Two inflatable arms meet from opposite sides on a soft rubber spine. When they close on a person, each tip is pushed back with 2.65 N, up to 575 mm from the centre line, and rubber alone would fold at the root. Design the piece inside the spine that passes this moment from one arm to the other.

It lies under the arm roots, between a closing sheet at Z 1.5 and the arms' seat at Z 5.5. Measured from the centre line, the spine ends at Y ±156 at the shortest arms, and the roots are at least 150 wide there. On each side a mould post 12 wide stands on the arm's axis from Y 46 to 72 (from Y 52 to 72 at the longer arms) and must pass through; it also locates the piece for casting. A person lies on top, so no sharp corners. Six a year.

The moment is largest at the centre, 2.65 × 575 = 1,524 N mm, but the post slots make the weakest section. There, 47.6 mm of width is left: 2.65 × 529 / (47.6 × 4² / 6) = 11 MPa. PET yields at about five times that, so I do not need metal under a person.

I use the whole 4 mm between sheet and seat, because stiffness grows with the cube of thickness. At 60 mm wide it still bends about 12° from the centre to each end at full load, which I accept in a soft product.

The length of 290 mm stops 11 mm short of the spine's edge, so rubber covers the ends. Corners have a 10 mm radius. The outline and both slots are laser-cut from sheet in one pass, and the posts hold the stay in place during the pour. The largest posts are 12 × 26 mm. Slots of exactly that size would leave no room for the laser's tolerance, and the stay might jam, so both slots are 12.4 × 26.4 mm about the centres of these posts, which gives 0.2 mm all round.

CAD program (FreeCAD, mm):

```python
"""Cross stay. Z 0 here is its underside, which lies at Z 1.5 in the spine."""

import FreeCAD as App
import Part
from FreeCAD import Vector

WEB_T = 1.5
SEAT_Z = 5.5
STAY_L, STAY_W, STAY_R, STAY_T = 290, 60, 10, SEAT_Z - WEB_T  # takes the moment of one arm's root to the opposite one
POST_W, POST_END = 12, 72  # a post of the mould at each arm's nose holds the stay by its slot
POST_PLAY = 0.2  # all round the largest posts, for the laser's tolerance
SHORT_NOSE = 46

stay = Part.makeBox(STAY_W, STAY_L, STAY_T, Vector(-STAY_W / 2, -STAY_L / 2, 0))
corners = [e for e in stay.Edges if abs(e.CenterOfMass.z - STAY_T / 2) < 0.01]
stay = stay.makeFillet(STAY_R, corners)

slot_w = POST_W + 2 * POST_PLAY
slot_l = POST_END - SHORT_NOSE + 2 * POST_PLAY
for s in (1, -1):
    y = s * (SHORT_NOSE + POST_END) / 2
    slot = Part.makeBox(slot_w, slot_l, STAY_T + 2, Vector(-slot_w / 2, y - slot_l / 2, -1))
    stay = stay.cut(slot)

result = stay
Part.show(result)
```
